Adapter between a 60 mm servo motor and the housing round its coupling, on a stage bolted to a flat bed 31 below the motor's axis. Distances are from the housing's face.

- Housing at 0: Ø40 bore. M5 screws come through at 24 to each side and 15 up and down, and enter 9. A Ø3 pin stands 5 proud, 26 to one side.
- The housing has other screws at 35 to each side. A 4 mm hexagon key must reach them past the adapter, before the motor is fitted.
- Motor face at 33: 60 square, pilot Ø50 x 3, four Ø5.5 holes on Ø70 through a 6 mm plate.
- The motor arrives with a coupling hub on its shaft, swinging Ø33, which has to pass through.
- Torque 3.82 N m at peak; motor mass 1.4 kg.
- Dry indoor use.
- Yearly need: 400.

Two neighbours limit the outline. The bed is 31 below the axis, and the key needs a free path 35 to each side. A 60 mm square matches the motor, clears the bed by 1 and leaves that path open.

At one end a Ø39.96 spigot, 3 long, enters the housing's Ø40 bore. At the other a Ø50 seat, 3.5 deep, takes the 3 mm pilot, so the motor seats on its face and not on the pilot's end. The Ø35 bore passes the hub with 1 mm all round and leaves the spigot a wall of 2.5.

All eight screws end in this part. The motor's M5 threads are 12 deep, enough for 16 mm screws through the 6 mm plate. The housing's are 11 deep for the 9 that enter. A Ø3.1 hole over the pin sets the angle.

It is milled from square 6061-T6 bar in two set-ups.

The model, in build123d:

```python
"""Motor flange."""

from math import cos, radians, tan
from build123d import *

LEAD_IN = 0.5
PILOT_PLAY = 0.04
PITCH = {3: 0.5, 4: 0.7, 5: 0.8, 6: 1.0}
DRILL_POINT, CHIP_ROOM = 140, 3
HOUSING_BORE = 40
FLANGE_SCREWS = (48, 30)
LONG_SCREW_TAP = 11
DOWEL_OFFSET = 26
DOWEL_FREE = 3.1
DOWEL_DEPTH = 7
FLANGE_W, FLANGE_L, FLANGE_CORNER = 60, 33, 4
FLANGE_BORE, SPIGOT_L = 35, 3  # the motor hub passes through with its screw
PILOT_D = 50
PILOT_DEPTH = 3.5
MOTOR_CIRCLE_D = 70
MOTOR_TAP = 12
DOWN = (Align.CENTER, Align.CENTER, Align.MAX)


def grid(spans):
    return [(i * spans[0] / 2, j * spans[1] / 2) for i, j in ((1, 1), (-1, 1), (-1, -1), (1, -1))]


def square_on(circle_d):
    return grid((circle_d * cos(radians(45)),) * 2)


def both_sides(half):
    """A whole outline from its right half."""
    return half + [(-x, *rest) for x, *rest in reversed(half)]


def front(z=0):
    return Plane((0, 0, z), (1, 0, 0), (0, 0, -1))


def back(z):
    return Plane.XY.offset(z)


def turned(*profile):
    """The solid of revolution of a profile of (diameter, z)."""
    with BuildPart() as solid:
        with BuildSketch(Plane.XZ):
            Polygon(*[(d / 2, z) for d, z in profile], align=None)
        revolve(axis=Axis.Z)
    return solid.part


def point_length(d, angle=DRILL_POINT):
    return d / 2 / tan(radians(angle / 2))


def tapped_hole(size, depth, drilled=None, point=DRILL_POINT):
    core, drilled = size - PITCH[size], drilled or depth + CHIP_ROOM
    return turned((0, 0), (size, 0), (size, -depth), (core, -depth), (core, -drilled), (0, -drilled - point_length(core, point)))


def seat(d, depth):
    """A flat-bottomed bore with its lead-in."""
    return turned((0, 0), (d + 2 * LEAD_IN, 0), (d, -LEAD_IN), (d, -depth), (0, -depth))


def dowel_hole(d):
    depth = DOWEL_DEPTH + 1
    return turned((0, 0), (d + 0.6, 0), (d, -0.3), (d, -depth), (0, -depth - point_length(d)))


def octagon(w, h, corner):
    return both_sides([(w / 2 - corner, -h / 2), (w / 2, corner - h / 2), (w / 2, h / 2 - corner), (w / 2 - corner, h / 2)])


with BuildPart() as flange:
    with BuildSketch():
        Polygon(*octagon(FLANGE_W, FLANGE_W, FLANGE_CORNER), align=None)
    extrude(amount=FLANGE_L)
    Cylinder((HOUSING_BORE - PILOT_PLAY) / 2, SPIGOT_L, align=DOWN)
    chamfer(flange.edges().group_by(Axis.Z)[0], LEAD_IN)
    with Locations(back(FLANGE_L)):
        Hole(FLANGE_BORE / 2)
        add(seat(PILOT_D, PILOT_DEPTH), mode=Mode.SUBTRACT)
        with Locations(square_on(MOTOR_CIRCLE_D)):
            add(tapped_hole(5, MOTOR_TAP), mode=Mode.SUBTRACT)
    with Locations(front()):
        with Locations(grid(FLANGE_SCREWS)):
            add(tapped_hole(5, LONG_SCREW_TAP), mode=Mode.SUBTRACT)
        with Locations((DOWEL_OFFSET, 0)):
            add(dowel_hole(DOWEL_FREE), mode=Mode.SUBTRACT)

result = flange.part
```
